An air cylinder on a vacuum valve is open at the top and needs a lid that keeps coarse dirt and fingers out, lets about 28 cm³ of air escape in an estimated 0.3 s each time the piston rises, and lets the 6 mm tip of the piston's stem show by eye that the valve is open. The lid rests on the rim of a red anodised aluminium housing, 67.5 mm outside and 61.2 mm at the mouth, with four ribs of 2.4 mm radius on a 46.5 mm square, each tapped for a 2-56 button-head screw 6.35 mm long; from the rim's plane, the tip moves between 0 and 10 mm above, and the nut on the stem rises to 0.9 mm below. No air pressure or stop load reaches it, the room above is 25 mm, and 1,500 are needed a year.

With neither pressure nor a stop to hold, this can be a flat plate. It is laser cut from 1 mm 6061-T6 sheet, outline and holes in one cut and without tooling, and anodised red like the housing.

Thin sheet serves the indicator: of the tip's 10 mm of travel, 9 mm stands above the lid when the valve is open. It also lies wholly above the rim, so the nut keeps its 0.9 mm of clearance.

One 9 mm hole in the middle does two jobs. It clears the 6 mm tip by 1.5 mm all round, and that gap is the vent: π/4 x (9² - 6²) = 35 mm². At 28 cm³ in 0.3 s the air leaves at under 3 m/s, so it doesn't hold the piston back.

The outline follows the housing's circle and ribs, so no edge overhangs. The four 2.5 mm holes give the 2.18 mm screws room for small errors of position, and leave 1.15 mm of metal at the ribs' outer edge.

The part in CadQuery (millimetres):

```python
"""Cover."""

import math

import cadquery as cq

CYLINDER_D = 67.5
SCREW_PITCH, COVER_HOLE, RIB_R, RIB_BLEND = 46.5, 9, 2.4, 3.2
COVER_T = 1
SCREW_HOLE = 2.5


def is_root(edge):
    c = edge.Center()
    return abs(math.hypot(c.x, c.y) - CYLINDER_D / 2) < 0.001 and abs(c.y) > RIB_R


ribbed = (
    cq.Workplane("XY")
    .circle(CYLINDER_D / 2)
    .extrude(COVER_T)
    .rarray(SCREW_PITCH, SCREW_PITCH, 2, 2)
    .circle(RIB_R)
    .extrude(COVER_T)
    .edges("|Z")
    .filter(is_root)
    .fillet(RIB_BLEND)  # matches the blend at the housing's ribs
)

cover = (
    ribbed.faces(">Z")
    .workplane(origin=(0, 0, 0))
    .hole(COVER_HOLE)
    .rarray(SCREW_PITCH, SCREW_PITCH, 2, 2)
    .hole(SCREW_HOLE)
)

result = cover
```
